- Lower left leg of a pedalling toy duck. It links the crank pin to the knee and carries a tin foot.
- Datum: the crank pin's centre, with the sole level; x to the rear, z up, y outward.
- Crank pin: 2 mm wire. Flats on it leave 1.0 mm for the leg, centred on y 0.
- Knee: a 2 mm tubular rivet at x 24.5, z 28.7. The thigh, 0.4 mm thick, lies outside, its inner face at y 0.35.
- Foot: a pressed shell with its rim at z 3.6, 30 mm long and 16 mm wide, from x -7 to 22.5, centred on y 3.5. Two hooks at x 9, made for 0.4 mm sheet, fold under whatever carries it. The shell's inner side is notched from x 13.9 to 20, out to y 1.2, for the leg to come up.
- Load: if the leg jams, the front wheel slides and pushes with 0.6 N along the line from pin to knee, taken with the crank square to that line.
- 30,000 a year.

The foot lies level, square to the plane of pin and knee, and one folded strip joins all three without a weld. It comes from a progressive die in 0.4 mm DC01, the thickness that the foot's hooks expect.

The flat sole follows the foot's outline and closes it from below. From a cut-out in its inner side one flange folds down to an eye with a 2.2 mm hole for the crank pin. Another folds up at x 16.5 and leans back to the knee, with a 2.2 mm hole for the rivet. Both flanges lie in the same plane, so pin and knee pull in line. The sole is cut away beside the folds, so they don't tear.

The load's line passes 10.3 mm from the ankle. There 0.6 × 10.3 = 6.2 N mm bends a sole about 6.8 mm wide, roughly 35 MPa.

The model, in CadQuery:

```python
"""Left shin. It is the right one mirrored, so its outward side looks along -y here."""

import math
import cadquery as cq

STRIP = 0.4  # thickness of the sheet
BEND_R = 0.4  # inside radius of folds
WIRE = 2
EYELET_HOLE = 2.2
KNEE_R = 3.5
KNEE = (24.5, 28.7)  # this and the next from the crank pin, with the sole level
SOLE_Z, ANKLE_X, ANKLE_W, EYE_R, FOOT_Y = 3.6, 16.5, 4.6, 2.6, 3.5
FOOT_SIDE = ((-2.4, 7.9, -0.8, 7.9, 0.8, 2), (-4.6, 7.3, 4.5, 6.6, 3.8, 3), (-6.2, 5.7, 12.5, 4.4, 5, 4), (-6.3, 4.1, 19.5, 3.3, 5.2, 4.5), (-5.8, 2.6, 21.7, 1.9, 5.3, 5))
FOOT = (*FOOT_SIDE, (-7.2, 0, 22.5, 0, 5.4, 5), *((a, -b, c, -d, h, n) for a, b, c, d, h, n in FOOT_SIDE[::-1]))


def heading(a, b):
    return math.degrees(math.atan2(b[1] - a[1], b[0] - a[0]))


def polar(r, angle, centre=(0, 0)):
    return centre[0] + r * math.cos(math.radians(angle)), centre[1] + r * math.sin(math.radians(angle))


def blend(rows, step):
    """Ribs at even steps, on smooth curves through the given ones."""
    spans = [max(math.dist((*a[:2], a[4]), (*b[:2], b[4])), math.dist(a[2:5], b[2:5])) for a, b in zip(rows, rows[1:])]
    rates = [[(v - u) / h for u, v in zip(a, b)] for a, b, h in zip(rows, rows[1:], spans)]
    slopes = [rates[0], *([2 * p * q / (p + q) if p * q > 0 else 0 for p, q in zip(a, b)] for a, b in zip(rates, rates[1:])), rates[-1]]
    count, ribs = round(sum(spans) / step), []
    for i in range(count + 1):
        s, k = i * sum(spans) / count, 0
        while k < len(spans) - 1 and s > spans[k]:
            s, k = s - spans[k], k + 1
        t, h = s / spans[k], spans[k]
        ribs.append([(1 + 2 * t) * (1 - t) ** 2 * a + t * (1 - t) ** 2 * h * p + t * t * (3 - 2 * t) * b + t * t * (t - 1) * h * q
                     for a, b, p, q in zip(rows[k], rows[k + 1], slopes[k], slopes[k + 1])])
    return ribs


SHIN_FOLD = BEND_R + STRIP / 2  # from the middle plane of a flange to where its fold begins


def shin_sole():
    """The sole is the foot's outline, less reliefs for the two folds."""
    ribs = blend(FOOT, 1.2)
    toes, heel = ([(rib[k], FOOT_Y + rib[k + 1]) for rib in ribs] for k in (0, 2))
    plane = cq.Workplane("XY", origin=(0, 0, SOLE_Z - STRIP))
    reliefs = (
        plane.moveTo(0, SHIN_FOLD - 4).rect(2 * EYE_R + 1.6, 8)
        .moveTo(ANKLE_X - ANKLE_W / 2 - 0.8 + 6, SHIN_FOLD - 4).rect(12, 8)
        .extrude(STRIP)
    )
    return (
        cq.Workplane("XY", origin=(0, 0, SOLE_Z - STRIP))
        .spline(toes)
        .lineTo(*heel[-1])
        .spline(heel[::-1])
        .close()
        .extrude(STRIP)
        .cut(reliefs)
    )


def shin_upright():
    """From the top of its fold to the knee."""
    low = SOLE_Z + BEND_R
    lean = heading((ANKLE_X, low), KNEE)
    knee = cq.Workplane("XZ").moveTo(*KNEE).circle(KNEE_R - 0.2).extrude(STRIP / 2, both=True)
    hole = cq.Workplane("XZ").moveTo(*KNEE).circle(EYELET_HOLE / 2).extrude(STRIP, both=True)
    return (
        cq.Workplane("XZ")
        .polyline([
            (ANKLE_X - ANKLE_W / 2, low),
            (ANKLE_X + ANKLE_W / 2, low),
            polar(KNEE_R - 0.2, lean - 90, KNEE),
            polar(KNEE_R - 0.2, lean + 90, KNEE),
        ])
        .close()
        .extrude(STRIP / 2, both=True)
        .union(knee)
        .cut(hole)
    )


def shin_eye():
    top = SOLE_Z - STRIP - BEND_R
    return (
        cq.Workplane("XZ")
        .moveTo(-EYE_R, top)
        .lineTo(-EYE_R, 0)
        .threePointArc((0, -EYE_R), (EYE_R, 0))
        .lineTo(EYE_R, top)
        .close()
        .moveTo(0, 0)
        .circle(WIRE / 2 + 0.1)
        .extrude(STRIP / 2, both=True)
    )


def shin_fold(x, width, way):
    """A quarter turn of sheet between the sole and a flange, which goes up (way 1) or down (-1)."""
    centre = (SHIN_FOLD, SOLE_Z - STRIP / 2 + way * SHIN_FOLD)
    inner, outer = BEND_R, BEND_R + STRIP
    mid, end = 180 + 45 * way, 180 + 90 * way
    return (
        cq.Workplane("YZ", origin=(x, 0, 0))
        .moveTo(*polar(inner, 180, centre))
        .threePointArc(polar(inner, mid, centre), polar(inner, end, centre))
        .lineTo(*polar(outer, end, centre))
        .threePointArc(polar(outer, mid, centre), polar(outer, 180, centre))
        .close()
        .extrude(width / 2, both=True)
    )


def make_right_shin():
    shin = shin_sole()
    for flange, x, width, way in ((shin_upright(), ANKLE_X, ANKLE_W, 1), (shin_eye(), 0, 2 * EYE_R, -1)):
        shin = shin.union(shin_fold(x, width, way)).union(flange)
    return shin


result = make_right_shin().mirror("XZ")
```
